- Holds a satellite receiver with built-in compass above a drone's deck. 20 a year.
- Receiver: flat round base 40 mm across, 12 mm tall, 22 g, stuck on. Its axis stands over the datum, a point on the deck.
- Battery packs close by, with their buckles, rise 51 mm above the deck. The receiver's top must look over them.
- Deck: 2 mm plate with 3.2 mm holes at (0, 0) and (15, −10). Screws for plastic, 2.9 × 9.5, come up from below.
- The top of the receiver may stand up to 100 mm above the deck.
- Rotors shake it at up to 103 Hz; it must not resonate there.
- Nothing magnetic near the compass.
- The packs' leads carry up to 96 A together and pass about 20 mm below the receiver, near its rim. They are twisted in pairs and their fields opposed, which leaves under 0.1 µT an ampere at the compass.

The receiver's top has to clear 51 mm and the receiver is 12 mm tall, so a 43 mm stand puts it at 55. Going higher would weaken the leads' field at the compass, which may reach 9.6 µT at full throttle, but it would also make the stand softer: 10 mm more on the same column would bring it down to about 115 Hz, close to the rotors' 103. Yet 9.6 µT across the earth's level field of some 20 µT would turn the heading by about 26°. So the compass must be calibrated with the motors running and the craft tied down, and the flight controller must subtract the leads' field as it grows with the throttle. If too much is left, the stand must grow, and its column with it: 53 mm high and 12 mm thick, it would ring near 165 Hz.

A 10 mm column carries it. With PA12 at about 1,700 MPa and the receiver's mass 49 mm up, it should ring near 150 Hz, above the rotors. A 7 mm column would come down to about 70 Hz, among them.

The top flares to a 34 mm dish, which gives the adhesive a wide seat. The foot is 4 mm thick and 14 mm wide and runs from the column to the second screw, so the stand can't turn. There an 11 mm boss gives that screw the depth it needs; the first goes up into the column. Both pilot holes are 2.3 mm wide and 9 mm deep, for screws that reach 7.5 mm.

Printing makes this in one piece without a mould, and nylon does not disturb the compass.

The model, in OpenSCAD:

```openscad
// Antenna stand.

$fn = 96;

STAND_LUG = [15, -10];
STAND_H = 43;
STAND_D = 10;
STAND_FOOT_T = 4;
DISH_D = 34;
STAND_PILOT = 2.3;
STAND_BOSS_H = 11;

eps = 0.01;

module foot() {
    linear_extrude(STAND_FOOT_T)
        hull() {
            circle(d = STAND_D + 4);
            translate(STAND_LUG) circle(d = STAND_D + 4);
        }
}

// The stem, rooted in the foot, and the dish on top of it.
module stem() {
    rotate_extrude()
        polygon([
            [0, 0],
            [STAND_D / 2, 0],
            [STAND_D / 2, STAND_H - 6],
            [DISH_D / 2, STAND_H - 1.5],
            [DISH_D / 2, STAND_H],
            [0, STAND_H]
        ]);
}

difference() {
    union() {
        foot();
        stem();
        translate(STAND_LUG) cylinder(d = STAND_D, h = STAND_BOSS_H);
    }
    // Blind pilot holes from below
    for (p = [[0, 0], STAND_LUG])
        translate([p[0], p[1], -eps])
            cylinder(d = STAND_PILOT, h = STAND_BOSS_H - 2 + eps);
}
```
